- Narrow door over a control rack at the rear of a wafer stepper; 40 a year.
- Datum: hinge pin across, frame's outer face outward, top edge of the panels below upward.
- The pin stands 30 out. Two weld-on leaves, 38 high, end 1.5 from it on the door's side, from 5 to 28 out, at heights 152 and 772.
- The neighbouring door's edge is 167.5 from the pin; the panel above begins at 916. Their faces stand 25 out.
- The frame offers a landing at the hinge side, below height 52 and above 864.
- A magnetic lock, 115.5 from the pin at height 887, has its face 22.9 out. It must hold the door itself with 60 N.
- A snap-in flush latch, 115.5 from the pin at height 540, fits an opening of 36 x 96 and has barbs that catch 2 behind its bezel.
- Opens 120° by hand. Clean room.

The lock's magnet grips the door's own skin, so the door must be magnetic: DC01 steel, not aluminium or stainless 304. At 40 a year it is laser-cut and bent, then powder-coated once the hinge leaves are welded on.

The sheet is 2 thick because the latch's barbs catch at that depth. It also puts the skin's inner face 23 out, 0.1 from the magnet.

Four flanges make a tray of 162 x 908 x 25. They bring the face flush with its neighbours and land on the frame at top, bottom and hinge side. The hinge flange is also the seat for the leaves. The flanges stiffen the door against bending too: the hand pulls 347 below the lock, so 60 N puts 60 x 347 / 620 = 34 N on each hinge. Against twist they add only about a quarter to the flat sheet's stiffness, as the tray is open.

Gaps are 4 at top, bottom and free edge. In the swing, the free edge's inner corner reaches √(163.5² + 30²) = 166.2 from the pin and passes the next door by 1.3.

The model, in build123d:

```python
"""Inner rack door.

The origin lies on the floor under the stepper's projection lens; z is up and outward is -y.
The brief's datum lies at x = -546.5 (hinge pin), y = -715 (frame's outer face) and z = 1178 (top edge of the panels below).
From the pin, the door runs towards -x.
"""

from functools import cache
from math import acos, sin, tan
from build123d import *

SHEET = 2
SIDE = 1150
FRONT = 1620
REAR = -740
SKIN = 25
FRAME_FRONT = FRONT - SKIN
FRAME_REAR = REAR + SKIN
PLINTH = 124
WAIST = 1271
REAR_WAIST = 1180
REAR_BROW = 2092
SIDE_SEAM = 720
UPPER_SEAM = 915
RACK_DOOR_X = (-1116, -712, -542)  # outer hinge, meeting line and inner seam
LATCH = (36, 96)
LOWER_HALF = (WAIST - 2 - PLINTH) / 2  # half the height of the lower panels
CUT = Mode.SUBTRACT
WAYS = {"+x": (1, 0, 0), "-x": (-1, 0, 0), "+y": (0, 1, 0), "-y": (0, -1, 0), "+z": (0, 0, 1), "-z": (0, 0, -1)}


def facing(way, x, y, z):
    """A place whose own z points that way; on a wall its own y is up."""
    across = Vector(1, 0, 0) if way[1] == "z" else Vector(0, 0, 1).cross(Vector(WAYS[way]))
    return Plane((x, y, z), x_dir=across, z_dir=WAYS[way]).location


def listed(places):
    return places if isinstance(places, list) else [places]


def within(datums, places):
    return [datum * place for datum in listed(datums) for place in listed(places)]


MACHINE = Location()
SIDES = [Rot(0, 0, 0), Rot(0, 0, 180)]
SIDE_DOORS = [Pos(0, 0, PLINTH + LOWER_HALF) * Rot(0, a, 0) for a in (0, 180)]
LOWER_FRONT = within(Pos(0, (SIDE_SEAM + FRAME_FRONT - SKIN) / 2, 0), SIDES)
UPPER_FRONT = within(Pos(0, (UPPER_SEAM + FRAME_FRONT - SKIN) / 2, 0), SIDES)
PANEL_LATCHES = within(LOWER_FRONT, [facing("+x", SIDE + SHEET, y, 965) for y in (-330, 330)]) + within(UPPER_FRONT, [facing("+x", SIDE + SHEET, y, 2030) for y in (-255, 255)])
FRONT_LATCHES = [facing("+y", 534, FRONT, 700), facing("+y", 437, FRONT, 1350) * Rot(0, 0, 90)]
DOOR_LATCHES = within(SIDE_DOORS, facing("+x", SIDE, 90, 0)) + [facing("-y", RACK_DOOR_X[1] + x, REAR, 1718) for x in (-50, 50)]
FLUSH_LATCH_AT = PANEL_LATCHES + FRONT_LATCHES + DOOR_LATCHES


def section(axis, level, corners):
    """A closed sketch across the axis; a corner (u, v, r) is rounded."""
    plane = {"x": Plane.YZ.offset(level), "y": Plane.XZ.offset(-level), "z": Plane.XY.offset(level)}[axis]
    turns = []
    for before, corner, after in zip(corners[-1:] + corners[:-1], corners, corners[1:] + corners[:1]):
        at, r = Vector(corner[:2]), corner[2] if len(corner) > 2 else 0
        if r:
            back, on = (Vector(before[:2]) - at).normalized(), (Vector(after[:2]) - at).normalized()
            half = acos(back.dot(on)) / 2
            turns.append([at + back * (r / tan(half)), at + (back + on).normalized() * (r / sin(half) - r), at + on * (r / tan(half))])
        else:
            turns.append([at])
    with BuildSketch(plane) as sketch:
        with BuildLine():
            for turn, following in zip(turns, turns[1:] + turns[:1]):
                if len(turn) == 3:
                    ThreePointArc(*turn)
                if (following[0] - turn[-1]).length > 1e-6:
                    Line(turn[-1], following[0])
        make_face()
    return sketch.sketch


def prism(axis, start, end, corners, mode=Mode.ADD):
    extrude(section(axis, start, corners), amount=end - start, dir=WAYS["+" + axis], mode=mode)


def bend_radius(t):
    return t if t < 3 else 1.5 * t


def folded(axis, start, end, line, t=SHEET, radius=None):
    """Sheet bent to a centre line, with all its bends along the axis."""
    points = [Vector(p) for p in line]
    runs = [(b - a).normalized() for a, b in zip(points, points[1:])]
    left, right, radius = [], [], radius or bend_radius(t)
    for at, into, out in zip(points, runs[:1] + runs, runs + runs[-1:]):
        mitre = Vector(-into.Y - out.Y, into.X + out.X) * (t / 2 / (1 + into.dot(out)))
        turn = into.cross(out).Z
        inner, outer = (radius, radius + t) if abs(turn) > 1e-6 else (0, 0)
        left.append(((at + mitre).X, (at + mitre).Y, inner if turn > 0 else outer))
        right.append(((at - mitre).X, (at - mitre).Y, outer if turn > 0 else inner))
    prism(axis, start, end, left + right[::-1])


def pan(axis, face, rim, u0, u1, v0, v1, lip=0, t=SHEET):
    """Sheet with four flanges from its outer face to the rim; lip folds those at v0 and v1 inward again."""
    inward, corner = (1 if rim > face else -1), bend_radius(t) + t
    skin, back = face + inward * t / 2, rim - inward * t / 2
    u_axis, v_axis = [a for a in "xyz" if a != axis]
    low, high, side = v0 + t / 2, v1 - t / 2, rim - inward * corner * bool(lip)
    across_v = [(back, v0 + lip), (back, low), (skin, low), (skin, high), (back, high), (back, v1 - lip)] if lip else [(rim, low), (skin, low), (skin, high), (rim, high)]
    across_u = [(side, u0 + t / 2), (skin, u0 + t / 2), (skin, u1 - t / 2), (side, u1 - t / 2)]
    folded(u_axis, u0 + corner, u1 - corner, [p if axis < v_axis else p[::-1] for p in across_v], t)
    folded(v_axis, v0 + corner, v1 - corner, [p if axis < u_axis else p[::-1] for p in across_u], t)


def cut_outs(places, datum, w, h):
    """Openings of w x h in a sheet drawn from the datum, under the parts at those places."""
    with Locations(*within(datum.inverse(), places)):
        Box(w, h, 2 * SHEET + 1, mode=CUT)


@cache
def make_inner_rack_door():
    with BuildPart() as part:
        pan("y", REAR, FRAME_REAR, RACK_DOOR_X[1] + 2, RACK_DOOR_X[2] - 6, REAR_WAIST + 2, REAR_BROW - 2)
        cut_outs(FLUSH_LATCH_AT[13:14], MACHINE, *LATCH)
    return part.part


result = make_inner_rack_door()
```
